- Insulating carrier of a meter movement; 30,000 a year.
- Datum: movement axis and coil middle; +z to the rear.
- Magnet, 10 mm across, z ±4; its pole shoes leave 24° free each side of -x.
- Steel ring, 19 mm outside, 15.8 mm bore, z ±4, slid on from the front after the coil.
- The coil enters from +x and turns inside the ring, staying 26° off -x. Its balance arms and their weights reach R 6.1 at z -6.2 to -8.6.
- Supports press into 3.1 mm holes on the axis. Front seat at z -12.5; rear at z 13.3, with a 4.2 mm recess 1 mm deep. Each takes a 0.65 N pull.
- The needle's upright, 0.8 mm wide at R 6.2, stops 50° each side of +x.
- Case bosses: y ±12.8, z 13.3, 2.2 mm screws.
- Soldering close by.

Magnet, coil and ring must enter from +x or from the front, so the frame is a C: two arms on one leg at -x. I mould it in glass-filled PBT, which insulates, stays stiff and bears the heat of soldering. The mould opens along x, so the seats of magnet and ring need no draft.

The leg spans 20° each side, inside the free sector. Beside the magnet it fills the space from R 5.05 to 7.85. In front of it the leg starts at R 6.4, clear of the balance arms.

A shelf stops the magnet at z 4, and a saddle 120° wide stops the ring. The front arm has a radius of 7.7 mm, so that the ring's bore, 7.9 mm in radius, passes over it. A notch in this arm has flanks that catch the needle's upright at 50° each way. The rear arm spreads into two ears for the screws.

The part in FreeCAD (millimetres):

```python
"""Frame."""

import FreeCAD as App
import Part
from FreeCAD import Vector
from math import asin, cos, degrees, radians, sin, sqrt, tan

LEAST_DRAFT = 0.5
CEMENT = 0.05  # play on the radius of a cemented seat
FIXING_Y = 12.8
BOSS_D = 4.6
ARC = 90
OVERSWING = 5
MAGNET_D, MAGNET_H, RING_D, RING_WALL = 10, 8, 19, 1.6
SHOE_R = MAGNET_D / 2 + CEMENT
FRONT_ROOM, FRONT_T, REAR_T = 9.7, 1.8, 2.5
HUB_D, HUB_Z, ARM_HOLE, EAR_HOLE = 7.5, 12.5, 3.1, 2.5
LEG_ANGLE, LEG_R, SADDLE_ANGLE = 40, 6.4, 120
SHELF, SHELF_ANGLE, SHELF_H = 0.8, 24, 1.5
ANCHOR_T = 0.2
LEVER_T = 0.3
EYE_D = 4.2
WAVE_H = 0.5
SPRING_T = ANCHOR_T
SPRING_Z = HUB_Z + WAVE_H + LEVER_T
BUSH_Z = SPRING_Z + SPRING_T
POINTER_W = 0.8


def polar(radius, angle):
    return radius * cos(radians(angle)), radius * sin(radians(angle))


def prism(curves, height):
    """The closed outline of the curves, extruded along z."""
    wire = Part.Wire([curve.toShape() for curve in curves])
    return Part.Face(wire).extrude(Vector(0, 0, height))


def sector(inner, outer, angle, z, height):
    """A piece of a ring, centred on -x."""
    start, end = 180 - angle / 2, 180 + angle / 2
    inner_start, inner_end = Vector(*polar(inner, start), z), Vector(*polar(inner, end), z)
    outer_start, outer_end = Vector(*polar(outer, start), z), Vector(*polar(outer, end), z)
    return prism(
        [
            Part.Arc(inner_start, Vector(-inner, 0, z), inner_end),
            Part.LineSegment(inner_end, outer_end),
            Part.Arc(outer_end, Vector(-outer, 0, z), outer_start),
            Part.LineSegment(outer_start, inner_start),
        ],
        height,
    )


def frame_room():
    """The room between the frame's arms, which opens toward +x."""
    reach, rear = 2 * RING_D, SPRING_Z - REAR_T
    rise = reach * tan(radians(LEAST_DRAFT))
    corners = [
        Vector(-reach, -reach, rise - FRONT_ROOM),
        Vector(reach, -reach, -rise - FRONT_ROOM),
        Vector(reach, -reach, rear + rise),
        Vector(-reach, -reach, rear - rise),
    ]
    return Part.Face(Part.makePolygon(corners + corners[:1])).extrude(Vector(0, 2 * reach, 0))


bore, swing = RING_D / 2 - RING_WALL, ARC / 2 + OVERSWING

# Front arm; the flanks of its notch stop the pointer
front_z = -FRONT_ROOM - FRONT_T
tip = Vector(-POINTER_W / 2 / sin(radians(swing)), 0, front_z)
notch = Part.Face(
    Part.makePolygon([tip, tip + Vector(*polar(RING_D, -swing), 0), tip + Vector(*polar(RING_D, swing), 0), tip])
).extrude(Vector(0, 0, 2 * FRONT_T))
hub = Part.makeCylinder(HUB_D / 2, 2 * FRONT_T, Vector(0, 0, -HUB_Z))
front_arm = Part.makeCylinder(bore - 0.2, 2 * FRONT_T, Vector(0, 0, front_z)).cut(notch).fuse(hub)

# Rear arm with two ears
slant = 180 - degrees(asin((RING_D - BOSS_D) / 2 / FIXING_Y))
(x0, y0), (x1, y1) = polar(RING_D / 2, slant), polar(BOSS_D / 2, slant)
hub_y = sqrt((HUB_D / 2) ** 2 - (BOSS_D / 2) ** 2)
rear_z = SPRING_Z - 2 * REAR_T
ring_a, ring_b = Vector(x0, y0, rear_z), Vector(x0, -y0, rear_z)
ear_a, ear_b = Vector(x1, FIXING_Y + y1, rear_z), Vector(x1, -FIXING_Y - y1, rear_z)
side_a, side_b = Vector(BOSS_D / 2, FIXING_Y, rear_z), Vector(BOSS_D / 2, -FIXING_Y, rear_z)
hub_a, hub_b = Vector(BOSS_D / 2, hub_y, rear_z), Vector(BOSS_D / 2, -hub_y, rear_z)
rear_arm = prism(
    [
        Part.LineSegment(ring_a, ear_a),
        Part.Arc(ear_a, Vector(0, FIXING_Y + BOSS_D / 2, rear_z), side_a),
        Part.LineSegment(side_a, hub_a),
        Part.Arc(hub_a, Vector(HUB_D / 2, 0, rear_z), hub_b),
        Part.LineSegment(hub_b, side_b),
        Part.Arc(side_b, Vector(0, -FIXING_Y - BOSS_D / 2, rear_z), ear_b),
        Part.LineSegment(ear_b, ring_b),
        Part.Arc(ring_b, Vector(-RING_D / 2, 0, rear_z), ring_a),
    ],
    2 * REAR_T,
)
frame = front_arm.fuse(rear_arm).cut(frame_room()).removeSplitter()

# Saddle under the ring, shelf under the magnet, and the leg that lies between the two
for piece in (
    sector(bore - CEMENT, RING_D / 2, SADDLE_ANGLE, MAGNET_H / 2, SPRING_Z - MAGNET_H / 2),
    sector(MAGNET_D / 2 - SHELF, bore, SHELF_ANGLE, MAGNET_H / 2, SHELF_H),
    sector(SHOE_R, bore - CEMENT, LEG_ANGLE, -MAGNET_H / 2, MAGNET_H),
    sector(LEG_R, bore - CEMENT, LEG_ANGLE, front_z, FRONT_ROOM + FRONT_T + MAGNET_H / 2 + SHELF_H),
):
    frame = frame.fuse(piece).removeSplitter()

eye_depth = BUSH_Z - HUB_Z
holes = [
    Part.makeCylinder(ARM_HOLE / 2, HUB_Z + SPRING_Z, Vector(0, 0, -HUB_Z)),
    Part.makeCylinder(EYE_D / 2, eye_depth, Vector(0, 0, SPRING_Z - eye_depth)),
]
for y in (-FIXING_Y, FIXING_Y):
    holes.append(Part.makeCylinder(EAR_HOLE / 2, 2 * REAR_T, Vector(0, y, rear_z)))

result = frame.cut(holes).removeSplitter()
Part.show(result)
```
